- Soft gripping end of a robot finger, for pinching small goods and carrying up to 1 kg.
- Presses with 12 N, straight onto the pad or near its end.
- Fits a metal bone. Datum: the last joint's axis and the bone's flat front face.
- The bone is 18 wide between its sides and ends 37.2 from the axis, rounded like a fingertip.
- From the flat face a stiff tongue stands 7 forward, 11.2 wide, from 13.3 to 28.7 along the bone. Its corners have radii of 1.5 at the near end and 4.5 at the far end.
- Keep clear of the joint and of the rubber pad on the bone before it, which comes to 11.1 from the axis, measured along this bone, when the joint is fully bent: start no nearer than 11.2.
- At most 15 in front of the flat face.
- Dry, indoors; a wear part. 600 a year.

Pinching small goods needs a surface that gives a little and a finger that does not. The tongue supplies the stiffness, so this part is a skin of NBR round it, pressed in a mould. In front of the tongue the rubber is up to 6 mm thick, and it thins to about 3 mm near the tongue's far end, where a pinch should feel firm.

The pad is fullest, 13 mm in front of the flat face, 19 mm from the joint. From there it falls away to a narrow end that can reach under thin things. Its sides are cut flat at 18 mm to match the bone.

Grooves 0.8 mm wide and 0.4 mm deep give edges for grip: three lengthwise on the pad, and two across nearer the end.

The tip is glued over the tongue, with 0.05 mm all round for adhesive. The tongue's side walls take the drag of a load, so the joint does not rely on the flat face alone.

The model, in CadQuery:

```python
"""Fingertip."""

import cadquery as cq

CORE_X = 9
FINGER_TIP_ROWS = ((4.8, 9.6, 7, -6), (11.3, 9.6, 6.6, -10), (15, 9.9, 6, -12.3), (19, 10, 5.2, -13), (23.5, 9.9, 4.3, -12.6), (28, 9.4, 3.3, -10.8), (32, 8.2, 2.5, -7.9), (35, 6.1, 1.8, -4.9), (36.6, 3.7, 1.2, -2.6), (37.2, 1.6, 0.6, -1.1))
TONGUE_X, TONGUE_DEEP, GLUE = 5.6, 7, 0.05


def tip_half(rows, column, shift=0):
    """The back (column 2) or the front (column 3) of a third phalanx, from the plane y = 0."""
    sections = []
    for row in rows:
        z, half, high, full = row[0], row[1], row[column], 0.8
        arcs = [
            cq.Edge.makeBezier([
                cq.Vector(side * half, shift, z),
                cq.Vector(side * half, full * high + shift, z),
                cq.Vector(side * full * half, high + shift, z),
                cq.Vector(0, high + shift, z),
            ])
            for side in (1, -1)
        ]
        base = cq.Edge.makeLine(cq.Vector(-half, shift, z), cq.Vector(half, shift, z))
        sections.append(cq.Wire.assembleEdges([*arcs, base]))
    return cq.Workplane(obj=cq.Solid.makeLoft(sections))


def tongue(rows, play=0):
    """The stiff core of a fingertip, seen from the front."""
    start, end, half = rows[1][0] + 2 - play, rows[-1][0] - 8.5 + play, TONGUE_X + play
    return (
        cq.Workplane("XZ")
        .center(0, (start + end) / 2)
        .rect(2 * half, end - start)
        .extrude(TONGUE_DEEP + play)
        .edges("|Y and <Z")
        .fillet(1.5 + play)
        .edges("|Y and >Z")
        .fillet(4.5 + play)
    )


def fingertip_skin(rows):
    """A rubber tip as a whole, with its flat sides and the fine grooves of its face."""
    start, end = rows[1][0], rows[-1][0]
    across = (
        cq.Workplane("XZ", origin=(0, -2, 0))
        .pushPoints([(0, end - 6.5), (0, end - 9)])
        .rect(9, 0.8)
        .extrude(18)
        .edges("|Y")
        .fillet(0.35)
    )
    upright = (
        cq.Workplane("XZ", origin=(0, -2, 0))
        .pushPoints([(x, end - 14.5) for x in (-3, 0, 3)])
        .rect(0.8, 7)
        .extrude(18)
        .edges("|Y")
        .fillet(0.35)
    )
    grooves = across.union(upright).cut(tip_half(rows, 3, shift=0.4))
    sides = cq.Workplane(origin=(-CORE_X, -20, start)).box(2 * CORE_X, 21, 45 - start, centered=False)
    return tip_half(rows, 3).intersect(sides).cut(grooves)


result = fingertip_skin(FINGER_TIP_ROWS).cut(tongue(FINGER_TIP_ROWS, GLUE))
```
